- Two of these, one on each side, extend a stacker's leg forward and hold the pivot of its rocking load rollers.
- Pivot: a 20 mm pin, 114 long, its axis 40 above the floor. It must neither turn nor creep out. Near each end it has a groove 17 mm in diameter and 5.5 wide, centred 6 from the end.
- Leg: a solid steel bar 90 wide, from 21 to 81 above the floor, ending 126 behind the pivot.
- Two 20 mm square steel bars cross between the pair, centred 116 ahead of and behind the pivot, tops 42 above the floor.
- A lowered fork straddles the leg. Stay within 63 of the leg's centre line and below 68 above the floor.
- Load: 8.4 kN on each leg's pivot, half to each side.
- Needed: 1,200 a year. Indoor concrete floors.

Each side is a cantilever from the leg's end: 4.2 kN × 126 mm is 0.53 kN m. A plate 12 mm thick and 45 mm high has 4.05 cm³, which gives 131 MPa, so I choose S355. It is laser-cut and welded to the side of the leg, which it laps by 102 mm.

With 12 mm plates the pair is 114 mm wide, as long as the pin, and leaves 6 mm to the fork on the tighter side. The top edge is at 65 mm, 3 mm under the limit, and the lower edge is 20 mm off the floor. The plate runs 128 mm past the pivot to take the front crossbar.

The 20 mm hole is reamed in line through both plates after welding, since weld shrinkage would spoil holes finished earlier. An M5 thread runs down from the top edge, in the middle of the thickness, into that hole. Its set screw sits in the pin's groove and holds the pin.

The model, in CadQuery:

```python
"""Roller cheek. Drawn as (x, z): x runs forward, with the pivot at 918, and z is the height above the floor"""

import cadquery as cq

LEG_Z = 21
BOGIE_X = 918
ROLLER_D = 80
AXLE_D = 20
ROLLER_Z = ROLLER_D / 2
CHEEK_X = 690
CHEEK_END = 1046
CHEEK_Z = 20
CHEEK_TOP = 65
CHEEK_T = 12

result = (
    cq.Workplane("XY")
    .polyline([
        (CHEEK_X, LEG_Z + 8),
        (CHEEK_X + 45, CHEEK_Z),
        (CHEEK_END, CHEEK_Z),
        (CHEEK_END, CHEEK_TOP),
        (CHEEK_X, CHEEK_TOP),
    ])
    .close()
    .moveTo(BOGIE_X, ROLLER_Z)
    .circle(AXLE_D / 2)
    .extrude(CHEEK_T)
    .edges("|Z and >X and <Y")
    .fillet(3)
    .edges("|Z and >X and >Y")
    .fillet(12)
    .cut(
        cq.Workplane("XZ", origin=(BOGIE_X, CHEEK_TOP, CHEEK_T / 2))
        .circle(5 / 2)
        .extrude(CHEEK_TOP - ROLLER_Z)
    )
)
```
